- The top half of a lift-out filter for a pool robot: it carries the fine cloth and comes off for rinsing.
- Datum: floor z = 0, filter's middle x = y = 0.
- Basket below: rim on a 278 x 240 mm outline, corner radius 12, with a tongue up to z = 95 that presses into a foam gasket 5 mm wide and 4 mm thick, to be squeezed 1.3 mm. A flange at the tongue's foot, its top at z = 86, reaches 4.5 mm outside the outline and stops the frame there.
- Four spring clips on the basket, at x = ±85 on both long sides, hook over a shoulder at z = 99.7.
- The lid presses on that shoulder, and at z = 120 near the long sides at x = ±22.
- Clear height above the middle: z = 153.
- Cloth: polyester, 0.5 mm, 50 microns. Water rises through it, 14 m³/h, with up to 0.03 bar across it when clogged.
- Lifted by one wet hand.
- 20,000 a year.

A clogged cloth is the load case: 3 kPa over the whole top is nearly 200 N upward. The cloth therefore lies under the grid, where the flow presses it against the bars. I mould the PP frame over it, with the cloth's edge caught in the side wall, so there is no glued joint to peel.

The grid has 24 windows of 39 x 51 mm, 0.047 m² in all. Ribs 10 mm high stand on its bars. One of the five ribs across the short way carries 3 kPa x 44 mm = 0.13 N/mm over 234 mm, which makes 900 N mm and about 17 MPa, before the cross ribs help.

Round the edge, a groove holds the gasket and drops over the basket's tongue; its top forms the shoulder for clips and lid. A grip 24 mm high in the middle, 80 mm long at its foot, stays under the tunnel.

CAD program (build123d, mm):

```python
"""Filter frame."""

import functools
import math
from build123d import *

WALL = 2.5
DRAFT = 1
RIB_DRAFT = 0.6
FOAM_T = 4
FOAM_SQUEEZE = 1.3
THIN, RIM, RIM_R = 2, (139, 120), 12  # the middle of the basket's wall
BASKET_FLANGE = 86
BASKET_TOP = 95
GROOVE_TOP, GROOVE_HALF = BASKET_TOP + FOAM_T - FOAM_SQUEEZE, 2.3
HOOD_SHOULDER, HOOD_TOP, HOOD_IN, MESH_T = GROOVE_TOP + THIN, 120, 3, 0.5
GRID, GRID_PITCH, GRID_BAR, GRID_RIB, FILTER_GRIP = (6, 4), (44, 56), 5, 10, 24


def tan(angle):
    return math.tan(math.radians(angle))


def tapered(sketch, root, tip, draft=RIB_DRAFT):
    """The sketch stands at height root and narrows toward tip."""
    with BuildPart() as part:
        extrude(sketch, amount=abs(tip - root), dir=(0, 0, 1), taper=draft)
    solid = part.part if tip > root else part.part.mirror(Plane.XY)
    return solid.moved(Pos(0, 0, root))


def block(x0, x1, y0, y1, tip, root, draft=RIB_DRAFT, r=0):
    """A rib, pad or pocket of this size at its tip, which grows by its draft toward root."""
    grow = abs(tip - root) * tan(draft)
    with BuildSketch() as plan:
        with Locations(((x0 + x1) / 2, (y0 + y1) / 2)):
            Rectangle(abs(x1 - x0) + 2 * grow, abs(y1 - y0) + 2 * grow)
        if r:
            fillet(plan.vertices(), r + grow)
    return tapered(plan.sketch, root, tip, draft)


def prism(plane, points, start, end):
    """An outline on that plane, from start to end along its normal."""
    with BuildPart() as part:
        with BuildSketch(plane.offset(start)):
            with BuildLine():
                Polyline(*points, close=True)
            make_face()
        extrude(amount=end - start)
    return part.part


def round_rim(grow, tip, root, draft=DRAFT):
    """The filter's outline, grown by so much at its tip and by its draft toward root."""
    x, y = (half + grow for half in RIM)
    return block(-x, x, -y, y, tip, root, draft, r=RIM_R + grow)


def make_filter_mesh():
    with BuildPart() as mesh:
        add(round_rim(-HOOD_IN - 1.2, 0, MESH_T, 0))
    return mesh.part


@functools.cache
def make_filter_frame():
    x, y = (half - HOOD_IN for half in RIM)
    with BuildPart() as frame:
        add(round_rim(GROOVE_HALF + THIN - 0.05, HOOD_SHOULDER, BASKET_FLANGE))
        add(round_rim(-HOOD_IN, HOOD_TOP, HOOD_SHOULDER))
        add(round_rim(GROOVE_HALF, GROOVE_TOP, BASKET_FLANGE), mode=Mode.SUBTRACT)
        add(round_rim(-GROOVE_HALF - 0.1, GROOVE_TOP - FOAM_T - 2, GROOVE_TOP))  # the inner wall of the gasket's groove
        add(round_rim(-HOOD_IN - THIN, HOOD_TOP - WALL, BASKET_FLANGE), mode=Mode.SUBTRACT)
        with BuildSketch(Plane.XY.offset(HOOD_TOP)):
            with GridLocations(*GRID_PITCH, *GRID):
                RectangleRounded(GRID_PITCH[0] - GRID_BAR, GRID_PITCH[1] - GRID_BAR, 5)
        extrude(amount=-WALL, mode=Mode.SUBTRACT)
        with GridLocations(GRID_PITCH[0], 0, GRID[0] - 1, 1):  # ribs, against the suction on a clogged mesh
            add(block(-0.8, 0.8, 1 - y, y - 1, HOOD_TOP + GRID_RIB, HOOD_TOP))
        with GridLocations(0, GRID_PITCH[1], 1, GRID[1] - 1):
            add(block(1 - x, x - 1, -0.8, 0.8, HOOD_TOP + GRID_RIB, HOOD_TOP))
        grip = HOOD_TOP + FILTER_GRIP
        add(prism(Plane.XZ, [(-40, HOOD_TOP), (40, HOOD_TOP), (28, grip), (-28, grip)], -3, 3) & block(-60, 60, -1.1, 1.1, grip, HOOD_TOP))
        add(Pos(0, 0, HOOD_TOP - WALL - MESH_T) * make_filter_mesh(), mode=Mode.SUBTRACT)
    return frame.part


result = make_filter_frame()
```
